- The face to which users bolt their tools, at the end of a robot's wrist.
- Tool side: ISO 9409-1-125-6-M10, with a 160 mm rim, an 80 mm centring bore, six M10 threads on a 125 mm circle and a 10 mm pin hole on the same circle.
- Robot side: a reducer's output carrier, 114 mm across, with 12 M8 threads on a 100 mm circle. Datum: its face.
- The reducer's fixed case, 160 mm across, ends 5 mm behind that face and must not be touched.
- Load: 125 kg, 200 mm ahead and 200 mm off the axis; peak torque 1.13 kN·m.
- Each millimetre of length adds to the lever on the wrist.
- Tools are changed often. 1,000 a year.

Users will screw tools on and off for years, so the threads are cut in 42CrMo4 rather than aluminium. The flange is a disc, turned in two chuckings, with the hole pattern drilled, tapped and reamed afterwards.

It is 18 mm thick but only 15 mm stand ahead of the carrier. The back has a 114 mm recess, 3 mm deep, that drops over the carrier and centres the flange. The rim then runs 2 mm clear of the fixed case. Because the M10 holes lie just outside the carrier, they go right through. Of their 18 mm of thread, 15 mm count: beside the recess only 0.5 mm of metal is left, but 1.5 diameters are ample in this steel.

The pin hole goes right through as well. The open holes don't stop a tool screw or a pin that is too long: 20 mm in, it strikes the fixed case and can jam the axis. So the rim is laser-marked, last of all, with "SCREWS AND PIN MAX 18 mm DEEP", in letters 5 mm high beside the pin hole. At 18 mm they end flush with the flange's back, 2 mm short of the case. The mark has no depth to model, so the program gives it as a comment. The robot's manual must give the limit too.

Twelve M8 screws hold it. With 25 kN each and a friction of 0.1 they pass 12 × 25 × 0.1 × 0.05 = 1.5 kN·m, against 1.13. Their heads are sunk 8.5 mm, below the tool's face, and lie between the tool's threads with 6.7 mm of metal to spare. The 80 mm centring bore is 8 mm deep, with a 30 mm hole behind it.

The model, in CadQuery:

```python
"""Tool flange, along z from the wrist centre: the carrier's face, the brief's datum, lies at z = 180, and the face for the tool at z = 195."""

import cadquery as cq

HAND_L = 195  # wrist centre to the tool flange
HAND_SEAT = 150
HAND_OUT = 30
CARRIER_D = 114
CARRIER_R = 50
FLANGE_BACK = HAND_SEAT + HAND_OUT
START = FLANGE_BACK - 3
FLANGE_D, BORE_D, PILOT_D = 160, 30, 80  # rim, holes, pin and pilot of ISO 9409-1-125-6-M10
PILOT_FLOOR = HAND_L - 8
EDGE = 1
TOOL_R, FLANGE_SUNK = 62.5, 8.5

profile = [
    # outside
    (FLANGE_D / 2 - EDGE, START),
    (FLANGE_D / 2, START + EDGE),
    (FLANGE_D / 2, HAND_L - EDGE),
    (FLANGE_D / 2 - EDGE, HAND_L),
    # pilot
    (PILOT_D / 2 + EDGE, HAND_L),
    (PILOT_D / 2, HAND_L - EDGE),
    (PILOT_D / 2, PILOT_FLOOR),
    # bore
    (BORE_D / 2 + EDGE, PILOT_FLOOR),
    (BORE_D / 2, PILOT_FLOOR - EDGE),
    (BORE_D / 2, FLANGE_BACK + EDGE),
    (BORE_D / 2 + EDGE, FLANGE_BACK),
    # seat on the carrier
    (CARRIER_D / 2, FLANGE_BACK),
    (CARRIER_D / 2, START + EDGE),
    (CARRIER_D / 2 + EDGE, START),
]

# Laser-marked on the rim beside the pin hole, 5 mm high: "SCREWS AND PIN MAX 18 mm DEEP"; at 20 mm they strike the reducer's fixed case
result = (
    cq.Workplane("XZ")
    .polyline(profile)
    .close()
    .revolve(360, (0, 0), (0, 1))
    .faces(">Z")
    .workplane(origin=(0, 0, HAND_L))
    # M10 for the tool
    .polarArray(TOOL_R, 30, 360, 6)
    .hole(10)
    # reamed pin hole
    .pushPoints([(TOOL_R, 0)])
    .hole(10)
    # M8 screws into the carrier
    .polarArray(CARRIER_R, 15, 360, 12)
    .cboreHole(9, 15, FLANGE_SUNK)
)
```
